On a power strip, a cable brushing past must not throw the breaker, yet a user must see the handle and reach it with one finger. Datum: handle axis (x) and top face of the breaker's shroud (z).

- Handle: axis at z −2.5, lever 14 mm long and 14 mm wide, swinging 40° either way.
- Hinge: two posts, 18.3 mm apart over their outer faces, carry 2 mm pips to 20.2 mm overall, at x 12.0, z 2.7.
- Catch: a shroud edge at x −13.6, 0.9 mm thick, with a 10 mm wide recess beneath.
- Open stop: a shroud rib at x 18.0, z −0.5.
- Breaker's face, beneath the hook: z −3.5.
- Shroud width: 23 mm.
- Opens at least 80°; snaps on without tools.
- 10,000 a year, flame-retardant.

The guard is a dome of clear PC V0 with 1.2 mm walls, 21 mm wide, from a polished mould. The lever's tip rises 11.5 mm above the shroud and the inside of the dome 13.3 mm, so the handle swings freely with the guard shut.

Holes of 2.2 mm in both cheeks take the pips. The end wall is cut away over the hinge, so that the cheeks can spring apart when the guard is pushed on.

At the other end, two slits free a tongue 8 mm wide. Its hook reaches 0.6 mm under the shroud's edge, and a ramp lets it slip out when the guard is lifted. Bending the tongue by 0.6 mm takes about 8 N; over the ramp, with a friction of 0.3, that makes about 20 N at the tab, an estimate still to be tested. This is stiff for one finger; a tongue and hook 4 mm wide would halve it.

The finger tab is 20 mm wide, projects 4 mm and lies 0.8 mm above the shroud. At 95° the guard's heel meets the rib. That is only 6 mm from the axis, so a hard push on the open guard loads it heavily.

CAD program (CadQuery, mm):

```python
"""Guard. The brief's datum, the handle's axis and the shroud's top, lies at x = 7.5, z = 26.5 here."""

import cadquery as cq

DRAFT = 0.5
PLAY = 0.15
PLATE = 2
SHROUD_L = 95
PIP_D = 2
HUMP_W = 23
HUMP_TOP = (21, 26.5)
TOP = HUMP_TOP[1]
WINDOW_X = (-6.1, 16.5)
BREAKER_FACE = 23
GUARD_X, GUARD_Y, GUARD_T, GUARD_EAVE, GUARD_HEEL, GUARD_TOP, TAB_L = (-6, 22.2), 10.5, 1.2, 34.5, 35.5, 41, 4
GUARD_PIVOT = (19.5, 0, TOP + 2.7)
POST_R = 2
TAB_Z, GUARD_NOTCH = TOP + 0.8, GUARD_HEEL - 0.6
HOOK_Y = 4
HOOK_Z = TOP - 0.9
HOOK = 0.6
HOOK_RAMP = 0.55


def span(half, middle=0):
    return middle - half, middle + half


def block(x, y, z, r=0, draft=DRAFT):
    """A block over these ranges, which narrows by its draft from the first z to the second."""
    outline = cq.Sketch().rect(x[1] - x[0], y[1] - y[0])
    if r:
        outline = outline.vertices().fillet(r).reset()
    return (
        cq.Workplane("XY", origin=(sum(x) / 2, sum(y) / 2, z[0]))
        .placeSketch(outline)
        .extrude(z[1] - z[0], taper=draft)
    )


def wedge(points, y):
    """A barb or ramp: an outline in x and z, over a range of y."""
    return (
        cq.Workplane("XZ", origin=(0, sum(y) / 2, 0))
        .polyline(points)
        .close()
        .extrude((y[1] - y[0]) / 2, both=True)
    )


def dome(inset):
    """The guard's dome; with an inset, the room in it."""
    eaves = (GUARD_X[0] + 0.15, GUARD_EAVE), (GUARD_X[1], GUARD_HEEL)
    outline = (
        cq.Workplane("XZ")
        .moveTo(*eaves[0])
        .lineTo(GUARD_X[0] - 0.05, TOP - PLATE - 1)
        .lineTo(GUARD_X[1] + 0.1, TOP - PLATE - 1)
        .lineTo(*eaves[1])
        .threePointArc((sum(GUARD_X) / 2, GUARD_TOP), eaves[0])
        .close()
    )
    if inset:
        outline = outline.offset2D(-inset, "intersection")
    return outline.extrude(HUMP_W, both=True).intersect(
        block(span(SHROUD_L), span(GUARD_Y - inset), (TOP, GUARD_TOP + 1))
    )


skirt, leg, tip, low = GUARD_X[0] + GUARD_T, GUARD_X[0] + 0.04, WINDOW_X[0] - HOOK, BREAKER_FACE + 0.3

guard = dome(0)
guard = guard.edges().filter(lambda e: e.Center().z > GUARD_HEEL + 1).fillet(0.8)
guard = guard.edges("|Y").edges("<Z").edges(">X").fillet(GUARD_PIVOT[2] - TOP + 2 * PLAY)
guard = (
    guard.cut(dome(GUARD_T))
    # open over the hinge, so that the cheeks spring over the pips
    .cut(block((GUARD_PIVOT[0] - POST_R - 1, SHROUD_L), span(GUARD_Y - GUARD_T), (TOP, GUARD_NOTCH)))
    .cut(block((-SHROUD_L, skirt + 0.5), span(HUMP_W), (TOP, TAB_Z), draft=0))
    # finger tab
    .union(block((GUARD_X[0] - TAB_L, GUARD_X[0] + 0.5), span(GUARD_Y - 0.5), (TAB_Z, TAB_Z + GUARD_T), r=0.3))
    # window over the hook
    .cut(block((GUARD_X[0] - 1.2, leg), span(HOOK_Y + 0.5), (TAB_Z, TAB_Z + GUARD_T), draft=0))
    .union(
        wedge(
            [(skirt, TAB_Z), (leg, TAB_Z), (leg, HOOK_Z), (tip, HOOK_Z - HOOK_RAMP), (skirt - 0.5, low), (skirt, low)],
            span(HOOK_Y),
        )
    )
)
# tongue slits
for y in span(HOOK_Y + 0.55):
    guard = guard.cut(block((GUARD_X[0] - 1.2, GUARD_X[0] + GUARD_T + 0.5), span(0.55, y), (TAB_Z, GUARD_EAVE - 1)))

guard = guard.cut(
    cq.Workplane("XZ", origin=GUARD_PIVOT).circle(PIP_D / 2 + 0.1).extrude(HUMP_W / 2, both=True)
)

result = guard
```
